- Closes the stern of an underwater vehicle's electronics tube and carries the tether's pull.
- The tube is 140 mm outside and 134 inside; its mouth opens to 136 for 9.5 mm. Six radial M4 screws sit 6 mm from its end, every 60° from the top.
- Outside, measured from the axis: tether socket M16 x 1.5, 33 above; zinc anode M5, 33 below; M6 eye bolt, 58 below. A tail cap takes six M4 screws on a 116 mm circle, the first 30° from the top.
- Inside: an 800 W converter, 95 x 34 mm, on four M3 screws at ±44 across and ±13 high, which must shed its heat; an M4 earth screw.
- Loads: 15 bar from outside, and 600 N astern on the eye bolt.
- Fresh and salt water behind it; it is removed for each repair.
- 40 a year.

This is a pressure plate, a heat sink and a towing point in one, so I turn it from solid 6061-T6 in two chuckings, drill it and anodise it. The anodised layer insulates, so the earth screw's seat and thread, the anode's thread and two of the radial threads are masked and stay bare; through those two screws earth and anode reach the tube.

The plate is 12 mm thick. As a simply supported disc of 67 mm radius it sees 1.24 x 1.5 x 67² / 12² = 58 MPa. The converter bolts flat to its inner face, with water on the other side.

A hollow spigot, 133.9 mm across and 30 long, carries two O-rings of 3.5 mm cord. The radial screws enter a step between the O-rings and the plate, on the wet side.

The spigot's bore is 108 mm. The tail cap's threads and the eye bolt's thread lie 58 mm out, over the spigot's solid wall, so these blind holes do not thin the pressure plate. At 600 N the M6 bolt's core sees about 30 MPa. Only the tether socket's hole goes through. The blind holes for anode, converter and earth screw do lie in the plate, and the anode's leaves 2.1 mm at its point. Round the holes the stress about doubles, to 2 x 58 = 116 MPa, against a yield of about 275 MPa.

CAD program (build123d, mm):

```python
"""Rear bulkhead."""

from math import acos, sin, tan
from build123d import *

EDGE = 0.5
TUBE_R = 70
TUBE_BORE_R = 67
SPIGOT = 30
STERN_BORE_R = 54
END_WALL = 12
TUBE_SEALS, TUBE_SCREW_AT, TUBE_SCREW_ANGLES = (16.5, 24.5), 6, [60 * k for k in range(6)]
TUBE_MOUTH = (68, 9.5)
TAIL_SCREW_R, TAIL_SCREW_ANGLES = 58, (30, 90, 150, 210, 270, 330)
STERN_PORT_Z, EARTH_AT = 33, (-40, 26)
PLAY = 0.025  # the spigot and its step stand twice this off the tube, a side
SEAL_GROOVES = {1.5: (1.25, 2), 2.5: (2, 3.4), 3.5: (2.75, 4.8)}  # cord: depth, width
CONVERTER_SCREWS = [(x, z) for x in (-44, 44) for z in (-13, 13)]
PITCH = {2: 0.4, 2.5: 0.45, 3: 0.5, 4: 0.7, 5: 0.8, 6: 1, 8: 1.25}  # ISO metric coarse
SINKING = (Align.CENTER, Align.CENTER, Align.MAX)
FORE = Rot(90, 0, 0)
AFT = Rot(-90, 0, 0)
CUT = Mode.SUBTRACT


def outline(*corners, on=Plane.XY):
    """A closed sketch through corners (u, v); a third size rounds the corner, or chamfers it if negative."""
    points, turns = [Vector(c[:2]) for c in corners], []
    for k, (corner, point) in enumerate(zip(corners, points)):
        size = corner[2] if len(corner) > 2 else 0
        back, ahead = (points[k - 1] - point).normalized(), (points[(k + 1) % len(points)] - point).normalized()
        half = acos(max(-1, back.dot(ahead))) / 2
        reach = size / tan(half) if size > 0 else -size
        crown = [point + (back + ahead).normalized() * (size / sin(half) - size)] if size > 0 else []
        turns.append([point + back * reach, *crown, point + ahead * reach] if size else [point])
    with BuildSketch(on) as sketch:
        with BuildLine():
            for before, turn in zip(turns[-1:] + turns, turns):
                Line(before[-1], turn[0])
                if len(turn) > 1:
                    (ThreePointArc if len(turn) == 3 else Line)(*turn)
        make_face()
    return sketch.sketch


def turned(*corners, axis=Axis.Z, mode=Mode.ADD):
    """Revolves a half section of corners (radius, length)."""
    revolve(outline(*corners, on=Plane.XZ if axis == Axis.Z else Plane.XY), axis, mode=mode)


def groove(inner, outer, start, end, axis=Axis.Z):
    turned((inner / 2, start), (outer / 2, start), (outer / 2, end), (inner / 2, end), axis=axis, mode=CUT)


def seal_groove(bore, at, cord=1.5, axis=Axis.Z):
    """The groove of an O-ring on a spigot that enters this bore."""
    depth, width = SEAL_GROOVES[cord]
    groove(bore - 2 * depth, bore, at - width / 2, at + width / 2, axis)


def drill(places, d, depth):
    """Holes at places whose z points out of the face."""
    with Locations(*places):
        Cylinder(d / 2, depth, align=SINKING, mode=CUT)


def tap(places, d, depth):
    """Blind threads, with the tap drill's hole and point beneath."""
    core, floor = d - PITCH[d], depth + 2 * PITCH[d]
    with BuildPart() as hole:
        turned((0, 0), (d / 2, 0), (d / 2, -depth), (core / 2, -depth), (core / 2, -floor), (0, -floor - 0.3 * core))
    with Locations(*places):
        add(hole.part, mode=CUT)


def radial(angles, y, r):
    """Places round the hull; angles count from the top toward port."""
    return [Rot(0, angle, 0) * Pos(0, y, r) for angle in angles]


def earth_point():
    return Pos(EARTH_AT[0], 0, EARTH_AT[1]) * FORE


spigot_r, step_r, step = TUBE_BORE_R - 2 * PLAY, TUBE_MOUTH[0] - 2 * PLAY, EDGE - TUBE_MOUTH[1]
with BuildPart() as bulkhead:
    turned((0, 0), (STERN_BORE_R, 0, 1), (STERN_BORE_R, -SPIGOT, -EDGE), (spigot_r, -SPIGOT, -1), (spigot_r, step), (step_r, step, -EDGE),
           (step_r, 0), (TUBE_R, 0), (TUBE_R, END_WALL, -1.5), (0, END_WALL), axis=Axis.Y)
    for at in TUBE_SEALS:
        seal_groove(2 * TUBE_BORE_R, -at, 3.5, Axis.Y)
    tap(radial(TUBE_SCREW_ANGLES, -TUBE_SCREW_AT, step_r), 4, 7)
    tap([p * AFT for p in radial(TAIL_SCREW_ANGLES, END_WALL, TAIL_SCREW_R)], 4, 8.5)
    tap([Pos(0, END_WALL, -TAIL_SCREW_R) * AFT], 6, 8)
    tap([Pos(0, END_WALL, -STERN_PORT_Z) * AFT], 5, 7)
    tap([Pos(x, 0, z) * FORE for x, z in CONVERTER_SCREWS], 3, 7)
    tap([earth_point()], 4, 6)
    drill([Pos(0, END_WALL, STERN_PORT_Z) * AFT], 16, END_WALL)  # M16 x 1.5

result = bulkhead.part
```
